The nose of a robotic mower stands on a caster, whose 8 mm steel stem turns freely and drops 10 mm when the nose is lifted. The sleeve guides it inside a blind tower of the chassis. Heights are from the ground: the tower opens downward at 99, is 22.2 mm wide there, narrows by 0.55° a side and ends at 164. Two screw holes lie 16 mm from its axis, fore and aft. Under the guide, a 16 mm washer and a spring 11.8 mm wide and 6 high turn with the stem, between 99.4 and 107. Inside the spring, a spacer 10 mm wide passes the nose's load to the guide's lower end. A 16 mm cross pin in the stem carries them from below and reaches down to 96.9; a second one, 10 mm above the guide, ends the drop on its upper end. The caster carries 33 N with 24 mm of trail, and an obstacle can push its axle, 38 up, with 60 N. Grit and water come from below. 20,000 a year.

A steel stem that both turns and slides, wet and without care, wants acetal. The obstacle decides the length. A push of 60 N acts 69 mm below the guide, so over 35 mm of bore the upper end takes 60 × 69 / 35 = 118 N and the lower end 178 N. The 33 N on its trail adds at most 33 × 24 / 35 = 23 N to each. Spread over some 10 mm of an 8 mm stem, that is less than 3 MPa.

The bore is 8.2 mm, which leaves 0.2 mm of play. Below it the sleeve widens to a cup that shelters washer and spring. The cup fits the tower's mouth, and four ribs centre the slim upper part, so no section gets thick enough to sink.

A flange of 42 × 26 mm takes the two screws. The sleeve is moulded round a tapered pin, and the bore is then drilled to size.

The part in CadQuery (millimetres):

```python
"""Caster sleeve. The stem turns and slides in it. Its cup and four ribs centre it in the tub's blind tower."""

import math
import cadquery as cq

SKIN = 2.5  # thickness of the flange and of the cup's roof
SMALL_CLEAR = 3.4
NOSE_FLOOR = 99
STEM = 8
SLEEVE_Z = (107, 142)
SLEEVE_D = 22
SLEEVE_BORE = 8.2
SLEEVE_SCREW = 16


def lean(length, draft):
    return abs(length) * math.tan(math.radians(draft))


def turned(profile):
    """A profile of (radius, height) revolved about an upright axis."""
    return cq.Workplane("XZ").polyline(profile).close().revolve(360, (0, 0), (0, 1))


(low, high), foot = SLEEVE_Z, NOSE_FLOOR - SKIN
roof = low + SKIN

flange = (
    cq.Workplane("XY", origin=(0, 0, foot))
    .placeSketch(cq.Sketch().rect(2 * SLEEVE_SCREW + 10, SLEEVE_D + 4).vertices().fillet(9))
    .extrude(SKIN, taper=1)
    .faces(">Z")
    .workplane()
    .pushPoints([(SLEEVE_SCREW, 0), (-SLEEVE_SCREW, 0)])
    .hole(SMALL_CLEAR)
)

body = turned([
    (0, NOSE_FLOOR),
    (SLEEVE_D / 2, NOSE_FLOOR),
    (SLEEVE_D / 2 - lean(roof - NOSE_FLOOR, 0.55), roof),
    ((STEM + 5) / 2 + lean(high - roof, 0.55), roof),
    ((STEM + 5) / 2, high),
    (0, high),
])

rib_in = 5.5
rib_low = SLEEVE_D / 2 - 0.03 - lean(low + 1 - NOSE_FLOOR, 0.55)
rib_high = SLEEVE_D / 2 - 0.03 - lean(high - NOSE_FLOOR, 0.55)
rib = (
    cq.Workplane("XY", origin=(0, 0, low + 1))
    .moveTo((rib_in + rib_low) / 2, 0)
    .rect(rib_low - rib_in, 2 * 1.05)
    .workplane(offset=high - low - 1)
    .moveTo((rib_in + rib_high) / 2, 0)
    .rect(rib_high - rib_in, 2 * 0.72)
    .loft(ruled=True)
)

bore = turned([
    (0, foot),
    (8.8, foot),
    (8.6, low),
    (SLEEVE_BORE / 2 + 0.3, low),
    (SLEEVE_BORE / 2, low + 0.3),
    (SLEEVE_BORE / 2, high),
    (0, high),
])

sleeve = flange.union(body)
for a in range(45, 360, 90):
    sleeve = sleeve.union(rib.rotate((0, 0, 0), (0, 0, 1), a))

result = sleeve.cut(bore)
```
